Each screen clamp has an air cylinder that swings a jaw, and this part joins the two. Sixty a year.

Datum is the 6 mm cross pin that drives the jaw. The jaw is 12 mm thick, with a slot for the pin, and swings 55 degrees; on the way its end rises up to 14.5 mm above the pin within 6 mm of the pin's middle, and up to 15.8 mm further out. The piston rod is 10 mm thick with an M6 thread inside its end, which stands 22 mm above the pin. When the rod draws back, it pulls your part's top into a 24 mm round hole. The push is 98 N. If the open jaw is blocked, its slanted slot also presses the pin sideways with up to 140 N. It gets splashed with emulsion and can't be painted, because it slides close to its neighbours.

A fork round the jaw loads the pin from both sides. The gap is 12.4 mm, 0.2 clear on each side, and runs 15 mm above the pin to miss the jaw's end in mid-swing. The fork is 12 mm thick, so it reaches only 6 mm from the pin's middle, where the end rises 14.5 mm and passes 0.5 mm clear.

That leaves 7 mm of solid head below the rod's end. It is tapped M6 right through, and a set screw joins it to the rod.

The 24 mm hole limits the outside. At 20 x 12 mm, with corners rounded to 1 mm, the fork measures 22.6 across and passes. Its legs are then 3.8 mm thick. With the open jaw blocked, 140 N sideways bends the two legs over 15 mm: 140 x 15 / 180, about 12 MPa.

Both legs are reamed in line to 5.98 mm, so the pin presses in and turns only in the jaw. Stainless 303 mills well and needs only passivating, with no coating to upset the fits.

The part in CadQuery (millimetres):

```python
"""Clevis."""

import cadquery as cq

PIN_SEAT = 5.98
JAW_RIM = 7
JAW_GAP = 12.4
CLEVIS_W, CLEVIS_T, CLEVIS_SLOT, CLEVIS_TOP = 20, 12, 15, 22
STANDING = (True, True, False)


def make_clevis():
    base = cq.Workplane("XY", origin=(0, 0, -JAW_RIM))
    body = base.box(CLEVIS_W, CLEVIS_T, JAW_RIM + CLEVIS_TOP, centered=STANDING).edges("|Z").fillet(1)
    slot = base.box(JAW_GAP, CLEVIS_T, JAW_RIM + CLEVIS_SLOT, centered=STANDING)
    pin_hole = cq.Workplane("YZ").circle(PIN_SEAT / 2).extrude(CLEVIS_W / 2, both=True)
    top_hole = (
        cq.Workplane("XY", origin=(0, 0, CLEVIS_SLOT))
        .circle(6 / 2)
        .extrude(CLEVIS_TOP - CLEVIS_SLOT)
    )
    return body.cut(slot).cut(pin_hole).cut(top_hole)


result = make_clevis()
```
